The castor of a trailer jack turns on this upright shaft, which stands rigidly in the castor's fork. Heights are from the fork's top face: the fork's sheet is 5 mm thick, a second steel plate lies 15 to 19 mm below the face, and the wheel leaves room down to 30 mm below. Above come a washer and a 30 mm bore ball thrust bearing up to 13.5 mm, then two 30 mm bushes at 14.5 to 34.5 and 84.5 to 104.5 mm, and at 72 mm a fixed screw with a 5.5 mm point reaches in to 13 mm from the axis, to keep the castor on while it turns; the wheel's 8 kN acts 55 mm off the axis, together with a braked pull of 600 N at the ground, 176.5 mm below the face, outdoors, and 10,000 are needed yearly.

The offset load bends the shaft with 8 × 55 = 440 N m, and the braked pull adds 0.6 × 201 = 121 N m at the middle of the lower bush. A solid bar 29.95 mm thick sees 561 000 / 2637 = 213 MPa there, well under the yield of S355. That steel also welds well, so the shaft can be joined to both plates.

I turn it from bar. The foot is 32 mm thick and goes 23 mm down, 4 mm past the lower plate, which leaves an edge for the weld.

The retaining groove is 6.5 mm wide and 25 mm across at its floor. It gives the screw's point 1 mm of play in height and 0.5 mm at the tip, so it holds the castor without braking it. Only 206 N m is left at the groove, or 134 MPa, so it is not the weakest section. The top ends 1 mm above the upper bush, with a long chamfer to enter it.

The model, in FreeCAD:

```python
"""Swivel spigot."""

import FreeCAD as App
import Part
from FreeCAD import Vector

SWIVEL_BEARING = 30, 47, 11, 32, 0.6, 6.35, 17  # 51106
SWIVEL_H = SWIVEL_BEARING[2]
THRUST_T = 2.5
SPIGOT_D, FOOT_D, SPIGOT_FOOT, GROOVE_Z, GROOVE_W, GROOVE_D = 29.95, 32, 23, 72, 6.5, 25
SWIVEL_BUSH_L = 20
SWIVEL_SPAN = 70
RACE_Z = THRUST_T + SWIVEL_H
SPIGOT_L = RACE_Z + SWIVEL_SPAN + SWIVEL_BUSH_L + 2


def turned(*profile):
    """A solid about z from (radius, z) points."""
    points = [Vector(radius, 0, z) for radius, z in profile]
    face = Part.Face(Part.makePolygon(points + points[:1]))
    return face.revolve(Vector(0, 0, 0), Vector(0, 0, 1), 360)


r, foot, groove = SPIGOT_D / 2, FOOT_D / 2, GROOVE_D / 2
low, high = GROOVE_Z - GROOVE_W / 2, GROOVE_Z + GROOVE_W / 2

result = turned(
    (0, SPIGOT_L), (0, -SPIGOT_FOOT), (foot, -SPIGOT_FOOT), (foot, 0), (r, 0),
    (r, low), (groove, low), (groove, high), (r, high), (r, SPIGOT_L - 2), (r - 1, SPIGOT_L),
)
Part.show(result)
```
